Inside the hollow arm of a robot, a smooth plastic tube guides the cable bundle from shoulder to elbow. The tube is 25 mm across and 200 long. Its far end lies in a 27 mm passage in the casting, and we need the piece that holds its near end. The only fixing point is a 6.6 mm hole through the arm's roof, which is 15 mm thick there, for an M6 x 25 screw from above. Measured from where that hole comes out inside, the tube's axis passes 25 mm below and rises 5 degrees toward the elbow. The floor is 48 mm below the roof. Tube and cables weigh under 0.5 kg, and the arm's swing throws them sideways with up to 10 N. The space is dry and closed. Make it for 600 arms a year.

The loads are small, so a plain block will do: 15 x 35 x 42 mm, sawn from aluminium 6061 bar and drilled. It leaves 6 mm above the arm's floor.

One hole goes through it at 5 degrees, centred 25 mm below the top, so that the block itself sets the tube's slope. It is 24.9 mm across, and the 25 mm tube presses in and stays without a clamp. About 5 mm of metal is left on either side of it and at least 3.8 mm below.

An M6 thread runs from the top face down into that bore. The screw passes 15 mm of roof and reaches 10 mm into the block. The bore begins 12.5 mm down, so the tip stops short of the tube. Tightening it draws the flat top against the roof. One screw is enough, because the tube's far end lies in its passage and keeps the block from turning.

The part in CadQuery (millimetres):

```python
"""Liner hanger. The M6 screw from above draws its top, at z = 0, up against the arm's roof; x points toward the elbow"""

import cadquery as cq

LINER_RISE = 5
HANGER_T, HANGER_W, HANGER_H, HANGER_DROP, HANGER_BORE = 15, 35, 42, 25, 24.9

# along the liner
liner = (
    cq.Workplane("YZ", origin=(0, 0, -HANGER_DROP))
    .circle(HANGER_BORE / 2)
    .extrude(HANGER_T, both=True)
    .rotate((0, 0, -HANGER_DROP), (0, 1, -HANGER_DROP), -LINER_RISE)
)

hanger = (
    cq.Workplane("XY", origin=(0, 0, -HANGER_H))
    .box(HANGER_T, HANGER_W, HANGER_H, centered=(True, True, False))
    .faces(">Z")
    .workplane(origin=(0, 0, 0))
    .hole(6, HANGER_DROP)
    .cut(liner)
)

result = hanger
```
